Keeps dust and the damp of a cleaning cloth out of a robot joint, between its housing and its cap.
- The seam is a plane tilted 13° across a round housing with an 80 mm bore.
- The cap's lip has the same bore and is about 85 mm across outside, both measured square to the axis.
- Three screws pull the cap onto fixed posts, so the gap at the seam is always 1.35 mm, measured square to the seam.
- The cap is thin aluminium and must not be bowed by the seal.
- It comes off for service and goes back on.
- 180 a year, three per robot.

Because posts fix the gap, the seal has to fill 1.35 mm whatever the screws do. A soft closed-cell EPDM foam, 2 mm thick, is squeezed by a third. That closes it against a damp cloth and presses only lightly on the thin cap.

The seam cuts a round housing at 13°, so the ring is an ellipse: longer by 1 / cos 13° = 1.026 in one direction. Inside it measures 82.1 x 80 mm, which follows the bore; outside 87.2 x 85 mm, about level with the cap's lip. The foam is 2.5 mm wide at its narrowest.

It is cut from flat sheet straight from the drawing, with no cutting die to buy for 180 rings a year. The oval is only 2.2 mm longer than it is wide, too little to see in limp foam, so the fitter lays the ring along the edge of the housing's bore, which gives it its shape.

The model, in CadQuery:

```python
"""Small gasket."""

from math import cos, radians
import cadquery as cq

CAP_SLANT = 13
GASKET_T = 2


class SMALL:
    """The robot's three smaller joints, J4 to J6. The ring uses only barrel and room."""

    barrel, room = 88, 80


j = SMALL

stretch = 1 / cos(radians(CAP_SLANT))
ring = (
    cq.Workplane("XY")
    .ellipse((j.barrel - 3) / 2 * stretch, (j.barrel - 3) / 2)
    .ellipse(j.room / 2 * stretch, j.room / 2)
    .extrude(GASKET_T)
)

result = ring
```
